This arm links a robot's frame to a wheel carrier, with hinge axes 103 mm apart. Two hinge blocks at each end rest on its upper face, 7.5 mm below the axes and 36.5 mm either side of the middle; each is 14.8 mm wide, reaches 40 mm inward from its axis, is held by M5 screws 16 and 33 mm from the axis, and has a tongue 8.96 mm wide, 26 mm long and 1.4 mm high round those screws, while between the blocks of each pair sits a 56 mm wide square lug that turns up to 19 degrees and dips below the arm's upper face. At full bump the wheel pushes the outer axis up with 560 N while springs hold the inner blocks down; stones and mud strike it, and 800 are wanted yearly.

A flat plate does this job, so the arm is cut by laser from 6 mm 6061-T6 and only its screw holes and grooves are milled.

The lugs need open space at both ends, which leads to an H: legs 17 mm wide, 58 mm apart inside, joined by a crossbar from 36 to 60 mm from the inner axis. The lugs have 1 mm of room a side.

Between the blocks the plate works alone. Its narrowest section there is the two legs just past the crossbar. The moment is 560 N × 43 mm = 24 N m, and the section modulus 2 × 17 × 6² / 6 = 204 mm³, which gives 118 MPa, about half the alloy's yield.

Closed grooves 9 mm wide and 1.5 mm deep take the blocks' tongues, so they set the hinge axes and the screws only clamp.

The part in CadQuery (millimetres):

```python
"""Lower arm."""

import cadquery as cq

BOTH = (1, -1)
CLEAR = {3: 3.4, 4: 4.5, 5: 5.5, 6: 6.6}  # clearance holes, ISO 273 medium
ARM_L = 103
ARM_T = 6
BLOCK_W = 14.8
BLOCK_SCREWS = (16, 33)
GROOVE_W = 9
GROOVE_DEPTH = 1.5
BUSH_FLANGE = 1
END_PLAY = 0.1
WIDE_LUG = 28  # half width between a pair of pivot blocks
ARM_Y = 46
CROSSBAR_FROM = 36
CROSSBAR_TO = 60
ARM_R = 3


def slots(width, holes):
    """One slot along x round each pair of holes."""
    pairs = list(zip(holes[::2], holes[1::2]))
    length = abs(pairs[0][1][0] - pairs[0][0][0]) + width
    centres = [((x0 + x1) / 2, y) for (x0, y), (x1, _) in pairs]
    return cq.Workplane("XY", origin=(0, 0, ARM_T)).pushPoints(centres).slot2D(length, width)


def block_y(lug):
    return lug + END_PLAY + BUSH_FLANGE + BLOCK_W / 2


ROOT_HOLES = [(s, side * block_y(WIDE_LUG)) for side in BOTH for s in BLOCK_SCREWS]
FORK_HOLES = [(ARM_L - s, y) for s, y in ROOT_HOLES]

crotch = WIDE_LUG + 1
half = [(CROSSBAR_FROM, crotch), (0, crotch), (0, ARM_Y), (ARM_L, ARM_Y), (ARM_L, crotch), (CROSSBAR_TO, crotch)]
arm = (
    cq.Workplane("XY")
    .polyline(half + [(x, -y) for x, y in reversed(half)])
    .close()
    .extrude(ARM_T)
    .edges("|Z")
    .fillet(ARM_R)
    .faces(">Z")
    .workplane(origin=(0, 0, ARM_T))
    .pushPoints(ROOT_HOLES + FORK_HOLES)
    .hole(CLEAR[5])
    .cut(slots(GROOVE_W, ROOT_HOLES + FORK_HOLES).extrude(-GROOVE_DEPTH))
)

result = arm
```
